- Carries the driving gear of a small gear pump and takes its torque from a coupling disc.
- Datum: the middle of the gear, on the axis; minus is toward the motor.
- Gear: 10 mm wide, 10 mm bore, driven by a 3 x 3 x 8 mm key at its middle. The pump's side faces hold it endways.
- Bearings: two plain bushes of 10.02 mm bore, from 5 to 17 mm on either side. The cover's bore ends at +18 mm.
- Seal: a lip seal for a 10 mm shaft, from -21 to -28 mm.
- Coupling disc: a slot 5 mm wide, its mouth at -34.6 mm and its floor at -41.6 mm. The disc floats by 0.4 mm.
- The shaft is fitted from the gear's side, through bush and seal. A thin fitting sleeve covers the seal's lip meanwhile.
- 5.1 N m at 1,400 rpm. Oil at 90 bar pushes the gear sideways with up to 2.6 kN (9 N/mm² x 28.5 x 10 mm).
- Runs in mineral oil; 1,200 a year.

The shaft must pass through a bush and a seal on its way in, so nothing on it may be thicker than its journals. It is a plain round of 9.98 mm, 58.7 mm long, without a shoulder; the pump's faces locate the gear. A single diameter can also be ground centreless in one pass.

The motor end has two flats that leave a tang 4.9 mm thick and 8 mm long. It has 0.1 mm of play in the disc's slot, and its tip stays 0.4 mm off the floor so that the disc can float. The tang is the weakest section in torsion, at about 95 MPa (5.1 N m over 54 mm³). A 1 mm radius at its root eases the step to the full round. The edges of the flats would cut the seal's lip, so the shaft goes in under the fitting sleeve, which is then drawn off over the tang.

Each bush carries half of the 2.6 kN, or 11 MPa on 10 x 12 mm. The surface also runs under the seal's lip and rubs in the coupling. So the steel is 16MnCr5, case hardened all over: a hard skin for those faces, and a tough core for the tang.

The keyseat is 1.8 mm deep. Both ends are chamfered.

The model, in build123d:

```python
"""Drive shaft. Its tang bears the motor's 5.1 N m at 95 MPa of shear."""

from build123d import *

Z = Vector(0, 0, 1)
BLOCK_T = 48
FACE = BLOCK_T / 2
MOTOR_RECESS = 3
SPIGOT_H = 10
COUPLING_L = 34
DISC_SLOT = (5, 7)
SLOT_PLAY = 0.1
SLOT_LEAD = 0.5
DISC_D = 30
DISC_T = 11
DISC_FLOAT = 0.4
DISC_Z = MOTOR_RECESS - FACE + COUPLING_L + DISC_FLOAT
GEAR_W = 10
PUMP_SHAFT = 10
SIDE_PLAY = 0.025
JOURNAL = PUMP_SHAFT - 0.02
KEY_W = 3
KEY_L = 8
KEY_FLOOR = PUMP_SHAFT / 2 - 1.8
PUMP_FLANGE_T = 20
PUMP_BODY_T = GEAR_W + SIDE_PLAY
BUSH_L = 12
PUMP_Z = FACE + SPIGOT_H
BODY_Z = PUMP_Z + PUMP_FLANGE_T
GEAR_Z = BODY_Z + PUMP_BODY_T / 2
TANG_Z, TANG_T, TANG_L, TANG_ROOT = DISC_Z + DISC_T - DISC_SLOT[1] + DISC_FLOAT, DISC_SLOT[0] - SLOT_PLAY, 8, 1


def at(point, way=Z, across=None):
    """A place whose z points along way."""
    return Location(Plane(Vector(point), x_dir=across, z_dir=way))


def section(*points, plane=Plane.XZ):
    """A closed outline; as (r, z) on XZ it is revolved about Z."""
    return plane * Face(Wire.make_polygon([Vector(p) for p in points]))


def rounded(face, radius, *corners):
    """A section with fillets at some of its (r, z) corners."""
    return face.fillet_2d(radius, [face.vertices().sort_by_distance((r, 0, z))[0] for r, z in corners])


def boss(point, way, d, length, mode=Mode.ADD):
    with Locations(at(point, way)):
        Cylinder(d / 2, length, align=(Align.CENTER, Align.CENTER, Align.MIN), mode=mode)


def tang(thickness, tip, length, root, turn=0):
    """Two flats leave it on a lower end, along Y unless it is turned; its chamfers clear the slot's rounded floor."""
    half, shoulder = thickness / 2, tip + length
    flat = rounded(section((half - SLOT_LEAD, tip), (half, tip + SLOT_LEAD), (half, shoulder), (DISC_D, shoulder), (DISC_D, tip)), root, (half, shoulder))
    for side in (0, 180):
        extrude(flat.rotate(Axis.Z, turn + side), DISC_D, both=True, mode=Mode.SUBTRACT)


SHAFT_END = GEAR_W / 2 + BUSH_L + 0.5


def gear_shaft(start):
    """z = 0 is the middle of the gear."""
    with BuildPart() as part:
        boss((0, 0, start), Z, JOURNAL, SHAFT_END - start)
        chamfer(part.edges().filter_by(GeomType.CIRCLE), 0.8)
        with BuildSketch(Plane.YZ.offset(KEY_FLOOR)):
            SlotOverall(KEY_L, KEY_W, rotation=90)
        extrude(amount=KEY_W, mode=Mode.SUBTRACT)
    return part.part


with BuildPart() as part:
    add(gear_shaft(TANG_Z - GEAR_Z))
    tang(TANG_T, TANG_Z - GEAR_Z, TANG_L, TANG_ROOT, turn=90)

result = part.part
```
